Keeps a 22 kg battery down in its bay when a driverless vehicle crosses bumps.

- The battery stands on feet in floor holes, which stop it sliding. Only lifting is left to prevent: allow the battery's own weight again, 216 N upward.
- Its flat lid is 350 mm long. The long edge runs 7 mm from an upright steel cross member.
- The member has four M5 threads, 49 mm above the lid, at 30 and 90 mm either side of the battery's middle.
- The lid's height may vary by a millimetre.
- The deck's underside is 77 mm above the lid. On the lid, a plug starts 52 mm and the poles 80 mm from the member.
- Fitted and removed from above by one person. 200 a year.

Since the feet already take sideways loads, I hold down one edge of the lid with a simple angle. The battery can still tilt about its lower edge on that side, so its far edge may rise a few millimetres as the angle flexes. It is laser-cut and folded from 3 mm S235, then powder coated.

The lower leg reaches 45 mm from the member and so covers 38 mm of lid, stopping 7 mm short of the plug. The 216 N acts 107 mm from the edge about which the battery tilts, and the leg's tip only 38 mm, so the tip takes some 610 N. The bend then sees about 27 N m over 280 mm of length, or 63 MPa.

The upright leg is 62 mm high and stays 15 mm under the deck. Its four holes are upright slots, 5.5 x 8.5 mm: the angle is pressed down on the lid and then tightened, whatever the battery's exact height. All four screws face the open bay, where a key reaches them from above.

The part in OpenSCAD (millimetres):

```openscad
// Battery retainer. Heights count from the ground, with the battery's lid at z = 249; the cross member's face is y = 0, and the battery lies towards -y.

$fn = 96;

CLEARANCE = 5.5;  // M5 screw holes, ISO 273
WEB = 6;
FRAME_LOW = 27;
FLOOR_TOP = FRAME_LOW + WEB;
BATTERY = [350, 215, 216];
BATTERY_TOP = FLOOR_TOP + BATTERY[2];
RETAINER_L = 280;
RETAINER_T = 3;
RETAINER_REACH = 45;
RETAINER_H = 62;
RETAINER_XS = [-90, -30, 30, 90];
RETAINER_Z = 298;
SLOT_TRAVEL = 3;  // between the centres of a slot's ends
eps = 0.01;

function arc(centre, r, from, to, steps = $fn / 4) =
    [for (i = [0:steps]) let (a = from + (to - from) * i / steps) centre + r * [cos(a), sin(a)]];

// Sheet folded square: its outer corner at the origin, one leg towards -x and one towards +y.
module angle_section(reach, height, thick, bend) {
    centre = [-(bend + thick), bend + thick];
    polygon(concat(
        [[-reach, 0]],
        arc(centre, bend + thick, -90, 0),
        [[0, height], [-thick, height]],
        arc(centre, bend, 0, -90),
        [[-reach, thick]]
    ));
}

module upright_slot(travel, d) {
    hull()
        for (y = [-travel / 2, travel / 2])
            translate([0, y]) circle(d = d);
}

module retainer() {
    difference() {
        translate([0, 0, BATTERY_TOP])
            rotate([90, 0, 90])
                linear_extrude(height = RETAINER_L, center = true)
                    angle_section(RETAINER_REACH, RETAINER_H, RETAINER_T, RETAINER_T);
        for (x = RETAINER_XS)
            translate([x, eps, RETAINER_Z])
                rotate([90, 0, 0])
                    linear_extrude(height = RETAINER_T + 2 * eps)
                        upright_slot(SLOT_TRAVEL, CLEARANCE);
    }
}

retainer();
```
